This is the main half of a small camera housing that tilts on a drone's gimbal. The origin is the camera's centre, with x along the tilt axis and the lens looking toward −y.

- **Tilt motor:** its flat face is at x = −24. It has three M2.5 threads on a 20 mm circle and an 8 mm cable bore.
- **Lid:** meets the shell at x = 15 with a 56 mm round outline, and has screws for plastic, 2.2 mm thick, at z = ±21. It carries the camera block.
- **Camera block:** 28 × 32 × 28 mm (x, y, z), centred. Its 20 mm lens reaches y = −23.
- **Window:** glass, 25 × 1.5 mm, bonded in front of the lens.

The gimbal's arm stands 40 mm behind the axis. Keep it light, since the motor gives only 0.03 N m. Light rain. 150 a year.

A drum with a snout, bosses and a hollow inside would need a mould with slides. At 150 a year I print it in nylon powder, PA12, which needs no tool.

The drum is 56 mm across with 2 mm walls, and its outer edge is rounded by 8 mm. Its radius of 28 mm keeps 12 mm from the arm behind. The end wall is 2.5 mm, as it carries the whole camera on three screws; it has their 2.9 mm holes and the 8 mm cable hole.

A 29 mm snout reaches y = −32. The glass drops into a 25.3 mm seat and lies 0.5 mm below the rim, which protects its face. The 21 mm bore behind clears the lens and leaves a 2.1 mm ledge for the glue.

Two bosses, 12 mm deep, grow from the wall at the seam with 1.8 mm pilot holes. They stay 4 mm clear of the block.

The seam is a plain butt joint and the 8 mm hole is wider than its cable, so bare they would let rain through to the camera block. I close both with neutral-cure silicone, which gives off no acid to harm the electronics. The hole is filled first, from inside, with a loop of cable left to reach the block on its lid. This soft plug stays within the 2.5 mm wall, as silicone further in could glue the motor fast. Then a thin bead goes on the seam's 2 mm face and round both pilot holes, since water can also creep in along the lid's screws. To open the camera, the bead is cut, and a new one laid.

The model, in OpenSCAD:

```openscad
// Camera shell. Neutral-cure silicone seals its seam and fills the hole round its cable.

$fn = 96;
eps = 0.01;

CLEAR_2_5 = 2.9;
LEAD_IN = 0.5;
LAMP_PILOT = 1.8;
GIMBAL_WALL = 2.5;
SERVO_PCD = 20;
SERVO_BORE = 8;
CAMERA_D = 56;
CAMERA_HALF = 24;
CAMERA_SEAM = 15;
CAMERA_EDGE = 8;
CAMERA_WALL = 2;
CAMERA_SCREW_Z = 21;
LENS_D = 30;
LENS_Y = -32;
GLASS_D = 25;
GLASS_T = 1.5;
SIDES = [-1, 1];
SERVO_SCREWS = [-90, 30, 150];

// Drum along x, cut off flat at x = end
module camera_drum(inset, end) {
    r = CAMERA_D / 2 - inset;
    half = CAMERA_HALF - (inset > 0 ? GIMBAL_WALL : 0);
    edge = CAMERA_EDGE - inset;
    rotate([0, 90, 0])
        rotate_extrude()
            intersection() {
                offset(r = edge) offset(delta = -edge)
                    square([2 * r, 2 * half], center = true);
                translate([0, -half - 1])
                    square([r + 1, half + 1 + end]);
            }
}

module screw_post(s) {
    hull()
        for (z = [CAMERA_SCREW_Z, CAMERA_SCREW_Z + 3])
            translate([CAMERA_SEAM - 12, 0, s * z])
                rotate([0, 90, 0])
                    cylinder(d = 6, h = 12);
}

module shell() {
    difference() {
        union() {
            difference() {
                union() {
                    camera_drum(0, CAMERA_SEAM);
                    rotate([90, 0, 0])
                        cylinder(r = LENS_D / 2 - 0.5, h = -LENS_Y);
                }
                camera_drum(CAMERA_WALL, CAMERA_SEAM + eps);
            }
            for (s = SIDES)
                screw_post(s);
        }

        // Screw pilots
        for (s = SIDES)
            translate([CAMERA_SEAM - 8, 0, s * CAMERA_SCREW_Z])
                rotate([0, 90, 0])
                    cylinder(d = LAMP_PILOT, h = 8 + eps);

        // Glass seat and lens opening
        translate([0, LENS_Y + GLASS_T + LEAD_IN, 0])
            rotate([90, 0, 0])
                cylinder(r = GLASS_D / 2 + 0.15, h = GLASS_T + LEAD_IN + eps);
        rotate([90, 0, 0])
            cylinder(r = GLASS_D / 2 - 2, h = -LENS_Y + eps);

        // Servo bore and screws
        translate([-CAMERA_HALF - eps, 0, 0])
            rotate([0, 90, 0]) {
                cylinder(d = SERVO_BORE, h = GIMBAL_WALL + 2 * eps);
                for (a = SERVO_SCREWS)
                    rotate([0, 0, a])
                        translate([SERVO_PCD / 2, 0, 0])
                            cylinder(d = CLEAR_2_5, h = GIMBAL_WALL + 2 * eps);
            }
    }
}

shell();
```
